Each of a tote robot's two mast columns stands on one of these, between the column's sawn end and a machined steel seat on the chassis; at 300 robots a year that makes 600. The column is an aluminium profile of 60 x 200 mm. From its middle, with x outward and y along the 200, it has M10 screw ports at (14, ±86) and (4, ±28), and the seat runs from x = -110 to 60 and y = -190 to 130, with windows between x = -36 and 28. A lift pulley of 71 mm over its flanges turns at x = -50, y = -61, its axis 60 above the seat; the column's end sits 20 above the seat, must come back to the same place after removal, and brings up to 700 N m of fore-and-aft bending.

The bending sets the screw pattern. I use a 20 mm plate of S235, 128 x 250 mm, laser-cut, then drilled, counterbored and reamed, with the dowel slot milled, and zinc plated.

Four M10 screws go up into the column's ports. Their heads sit in counterbores 11 mm deep on the underside, so the foot lies flat. The outer ports are 172 mm apart, so one screw there takes at most about 4.1 kN. Six M12 screws hold the foot down in two rows, at x = -52 and 44, where the seat is solid. Across 222 mm, the two at an end take 1.6 kN each.

Two 10 mm dowels bring the column back to its place. One has a round hole and the other a slot along the line between them, so their spacing needn't match exactly.

The plate is cut away under the pulley, which would otherwise run only 4.5 mm above it. The same cut at the other end makes one foot serve both columns.

The model, in build123d:

```python
"""Mast foot. Drawn underside up, with the counterbores for the column's screws"""

from build123d import *

SIDES = {1: "left", -1: "right"}
CLEAR = {3: 3.4, 4: 4.5, 5: 5.5, 6: 6.6, 8: 9, 10: 11, 12: 13.5, 14: 15.5}
FOOT_T = 20
COLUMN_PORTS = [(14, -86), (14, 86), (4, -28), (4, 28)]
FOOT_BOLTS = [(x, y) for x in (-52, 44) for y in (-111, 0, 111)]
FOOT_DOWELS = [(44, -55), (44, 55)]
FOOT_SLOT = (11, 10.04)  # the second dowel only clocks the foot, so the two pitches needn't agree


def rect(x0, x1, y0, y1, r=0, mode=Mode.ADD):
    with Locations(((x0 + x1) / 2, (y0 + y1) / 2)):
        if r:
            RectangleRounded(abs(x1 - x0), abs(y1 - y0), r, mode=mode)
        else:
            Rectangle(abs(x1 - x0), abs(y1 - y0), mode=mode)


def dots(d, points, mode=Mode.SUBTRACT):
    with Locations(*points):
        Circle(d / 2, mode=mode)


def boss(d, z0, z1, points=((0, 0),), on=Plane.XY, mode=Mode.ADD):
    with Locations(*[on.location * Pos(x, y, (z0 + z1) / 2) for x, y in points]):
        Cylinder(d / 2, abs(z1 - z0), mode=mode)


def holes(d, z0, z1, points=((0, 0),), on=Plane.XY):
    boss(d, z0, z1, points, on, Mode.SUBTRACT)


with BuildPart() as part:
    with BuildSketch():
        rect(-70, 58, -125, 125, 8)
        for s in SIDES:  # lets the lift pulley by
            rect(-90, -20, s * 24, s * 98, 8, Mode.SUBTRACT)
        dots(CLEAR[12], FOOT_BOLTS)
        dots(10, FOOT_DOWELS[:1])
        with Locations(FOOT_DOWELS[1]):
            SlotOverall(*FOOT_SLOT, rotation=90, mode=Mode.SUBTRACT)
        dots(CLEAR[10], COLUMN_PORTS)
    extrude(amount=-FOOT_T)
    holes(18, -11, 0, COLUMN_PORTS)

result = part.part
```
